- Keeps a tiny camera from rattling in the nose of a toy quadcopter, where vibration would blur the picture.
- The camera's holder rests on a flat seat. Its top face is 6.6 mm wide and 1.8 mm deep, front to back.
- A cover snaps on from above. Its ceiling ends up 0.6 mm over the holder, or 0.75 mm if the snaps' play opens.
- The recess under that ceiling is 5.2 mm wide, closed in front at the holder's front edge and open behind.
- The part goes on before the cover; 100,000 a year.

The gap varies between 0.6 and 0.75 mm, so a rigid spacer would either rattle or keep the cover from closing. Foam 1 mm thick is squeezed by 0.4 mm at the small gap and still by 0.25 mm at the large one, which holds the camera down on its seat in both cases.

The pad is 4 mm wide, which leaves 0.6 mm a side in the 5.2 mm recess. Die-cut foam varies by about ±0.2 mm in width and a hand places it to about ±0.3 mm, so an edge can stray by 0.4 mm. A pad 5 mm wide would have only 0.1 mm a side, and could be pinched beside the recess as the cover closes. It is 3 mm deep. It is stuck on 0.4 mm behind the holder's front edge, to stay clear of the recess's closed end, so 1.4 mm of it bears on the holder; the rest overhangs at the open rear. That overhang is why it must go on after whatever is lowered in behind the camera.

It is die cut from foam tape with adhesive on one face, which sticks it to the holder while the cover comes down.

CAD program (CadQuery, mm):

```python
"""Camera pad."""

import cadquery as cq

PAD_CORNER = 1
CAMERA_PAD_SIZE = (4, 3, 1)  # leaves 0.6 a side in the cover's recess, as an edge can stray by 0.4


pad = (
    cq.Workplane("XY")
    .box(*CAMERA_PAD_SIZE, centered=(True, True, False))
    .edges("|Z")
    .fillet(PAD_CORNER)
)

result = pad
```
